- Keeps chips and coolant out of a milling head when its quill is down. Datum: the top of the raised quill; distances run downward.
- Quill: 85.7 across, stroke 127.
- The housing's front has a window 20.2 wide, from 62 to 223. With the quill down, the window is open to the bore from 62 to 127; this must be covered.
- The housing's bore is relieved to 87.2 across from 13 to 138. Above that the room is 87.7 across, up to 1 above the datum.
- A stop block's neck, 20 wide, leaves the quill at the front from 66 to 84, and travels with it.
- A 3 mm pin on the quill's right side, at 4, can move the part. It stands out to 43.6 radius.
- At the back the quill's pinion, 27.8 wide, reaches into the relief from 130 down. The part must clear it.
- Oil from above, coolant from outside.
- 300 a year.

There is about 0.75 mm between quill and relief, so the cover has to be a thin sleeve. I use 0.6 mm spring strip, laser cut and rolled to 90 across. Squeezed into the 87.2 relief, it is open over 60 degrees at the back, which clears the pinion. Only its own spring keeps it where it is put. Rolled to 87.4, it would press with only about 1.5 N in all, so friction would hold some 0.2 N, and it weighs 0.8 N. With the quill down it would slip on to the relief's end, and leave 1.5 mm of the window open at the top. Rolled to 90, it presses with about 20 N, and holds 2 N even when oily. Near its ends it then stands off the relief by up to 0.15 mm, and may just brush the quill, too lightly to be dragged along. Stainless strip doesn't rust there.

The model shows the strip free, as it is rolled. Its slot for the pin lies about 3 degrees nearer the front than the pin, and meets it when the strip is squeezed in.

It can't simply ride on the quill. Over the full 127 mm it would run far past the end of the relief. So the quill's pin works in an upright slot and travels 64 mm before it draws the skirt down the last 63. On the way up, it lifts the skirt again.

The height is 74.5 mm. When down, the skirt covers the window to within about 0.5 mm of its top, and laps the quill by 10. At the window itself the notch leaves a lap of only 1.5. Its lower edge stops 1 mm short of the relief's end.

A notch at the front, 22 wide and 8.5 high, fits over the stop block's neck when the quill is up.

The model, in OpenSCAD:

```openscad
// Quill skirt, drawn free, as it is rolled. Sits in the relief of the housing's bore. The quill's pin draws it down over the housing's window, and lifts it again.
// z is the quill's axis and points up; the top of the raised quill, the brief's datum, is at z = 124. The front is -y, the right +x.

$fn = 96;
eps = 0.01;

QUILL_Z = [-190, 124];
STOP_NECK_Z = [40, 58];
RELIEF_D = 87.2;
SKIRT_R = 44.4;  // free: 90 across, so that it presses on the relief and stays where it is put
SKIRT_T = 0.6;
SKIRT_SPAN = 150;  // to each side of the front, in the relief
SKIRT_Z = [50, QUILL_Z[1] + 0.5];
SKIRT_LAG = 64;

pin = QUILL_Z[1] - 4;
free = (RELIEF_D - SKIRT_T) / (2 * SKIRT_R + SKIRT_T);  // turns an angle from the front, in the relief, into that of the free strip

module sector(r0, r1, a0, a1, z0, z1) {
    rotate([0, 0, a0])
        rotate_extrude(angle = a1 - a0, $fn = 288)
            translate([r0, z0])
                square([r1 - r0, z1 - z0]);
}

module rounded_rect(u0, u1, v0, v1, r) {
    offset(r = r)
        offset(delta = -r)
            translate([u0, v0])
                square([u1 - u0, v1 - v0]);
}

module block(x0, x1, y0, y1, z0, z1) {
    translate([x0, y0, z0])
        cube([x1 - x0, y1 - y0, z1 - z0]);
}

module skirt() {
    difference() {
        sector(SKIRT_R, SKIRT_R + SKIRT_T, -90 - SKIRT_SPAN * free, SKIRT_SPAN * free - 90, SKIRT_Z[0], SKIRT_Z[1]);
        rotate([90, 0, 90 * free])
            linear_extrude(height = 50)
                rounded_rect(-1.8, 1.8, pin - SKIRT_LAG - 1.8, pin + 1.8, 1.7);
        block(-11, 11, -50, 0, SKIRT_Z[0] - eps, STOP_NECK_Z[1] + 0.5);
    }
}

skirt();
```
